The forearm of an arm prosthesis swings about the upper arm by hand and must stay where it is put. This part supplies the friction, between a drum that turns with the forearm and a plate fixed to the socket.

Datum: the swing axis, and the flat face that the part lies on.
- Drum: 28 mm diameter, anodised, friction about 0.19 against bronze. A rim on it leaves 8.2 mm of height.
- Plate: a 4 mm pin, 20.5 mm from the axis, stands 5 mm above the datum face.
- Torque: 4.5 N m, adjustable from 1 to 7 N m without opening the arm. The key comes in along a line 18.5 mm from the axis on the side away from the pin, 4 mm above the datum face.
- Everything, adjuster included, stays inside a 51 mm circle.
- Dry; 120 a year.

A split ring drawn shut by one screw gives even friction and can be set along the key's line. I mill it from a phosphor bronze block, 8 mm high, with a 28 mm bore and a 2.5 mm band, and cut the 1.5 mm slit last.

The screw pulls 18.5 mm from the axis and the band flexes at its back, 15.25 mm out. With 245 N, each half presses on the drum with 245 x 33.75 / 15.25 = 540 N. The torque is 0.19 x 3.14 x 540 x 0.014 = 4.5 N m. Disc springs under the screw's head will keep that force as the bore wears.

The lugs reach 8 mm to each side. With 2.4 mm of springs and a 3 mm head, the screw's far corner lies 25.1 mm from the axis, just inside the circle.

Opposite the slit, a forked tail straddles the pin. Its slot is open outward, so the collar can close on the drum without the pin pulling it off centre. At 7 N m the pin takes 340 N.

CAD program (FreeCAD, mm):

```python
"""Brake collar. Slit, and drawn shut on the drum through disc springs; its forked tail lies on a pin in the plate.
The swing axis is Z, and the face that the collar lies on is at z = 13, not 0."""

import math
import FreeCAD as App
import Part
from FreeCAD import Vector

PLATE_TOP = 12
BUSH_WALL = 1
DRUM_D, BAND, SLIT, BRAKE_SCREW_X, BRAKE_LUG, BRAKE_PIN, BRAKE_PIN_R = 28, (2.5, 8), 1.5, 18.5, 8, (4, 12), 20.5  # band: wall, height
RUN = 0.03

DRUM_Z = (PLATE_TOP + BUSH_WALL, PLATE_TOP + BUSH_WALL + BAND[1])


def oblong(x0, x1, y0, y1, r=0):
    """A block as high as the band, with its upright edges rounded."""
    block = Part.makeBox(x1 - x0, y1 - y0, BAND[1], Vector(x0, y0, DRUM_Z[0]))
    if r:
        block = block.makeFillet(r, [e for e in block.Edges if e.BoundBox.ZLength > BAND[1] / 2])
    return block


def disc(d):
    return Part.makeCylinder(d / 2, BAND[1], Vector(0, 0, DRUM_Z[0]))


def fork_slot():
    """The slot for the pin, round at its inner end and open at the end of the tail."""
    h, z = (BRAKE_PIN[0] + RUN) / 2, DRUM_Z[0]
    x0, x1 = -BRAKE_PIN_R - 6, -BRAKE_PIN_R + 0.3
    a, b, c, d = Vector(x0, -h, z), Vector(x1, -h, z), Vector(x1, h, z), Vector(x0, h, z)
    wire = Part.Wire([
        Part.LineSegment(a, b).toShape(),
        Part.Arc(b, Vector(x1 + h, 0, z), c).toShape(),
        Part.LineSegment(c, d).toShape(),
        Part.LineSegment(d, a).toShape(),
    ])
    return Part.Face(wire).extrude(Vector(0, 0, BAND[1]))


def screw_hole(d, y0, y1):
    return Part.makeCylinder(d / 2, y1 - y0, Vector(BRAKE_SCREW_X, y0, sum(DRUM_Z) / 2), Vector(0, 1, 0))


r, lug = DRUM_D / 2 + BAND[0], BRAKE_SCREW_X + 4

part = disc(2 * r)
part = part.fuse(oblong(0, lug, -BRAKE_LUG, BRAKE_LUG, 1)).removeSplitter()
part = part.fuse(oblong(-BRAKE_PIN_R - 2.5, 0, -4.5, 4.5, 1)).removeSplitter()

# the two corners between the tail and the band
corners = [e for e in part.Edges
           if e.BoundBox.ZLength > BAND[1] / 2
           and abs(math.hypot(e.CenterOfMass.x, e.CenterOfMass.y) - r) < 1e-4
           and e.CenterOfMass.x < 0]
part = part.makeFillet(2, corners)

part = part.cut(disc(DRUM_D))
part = part.cut(oblong(0, lug, -SLIT / 2, SLIT / 2))
part = part.cut(fork_slot())
part = part.cut(screw_hole(3.4, 0, BRAKE_LUG))
part = part.cut(screw_hole(3, -BRAKE_LUG, BRAKE_LUG))

result = part.removeSplitter()
Part.show(result)
```
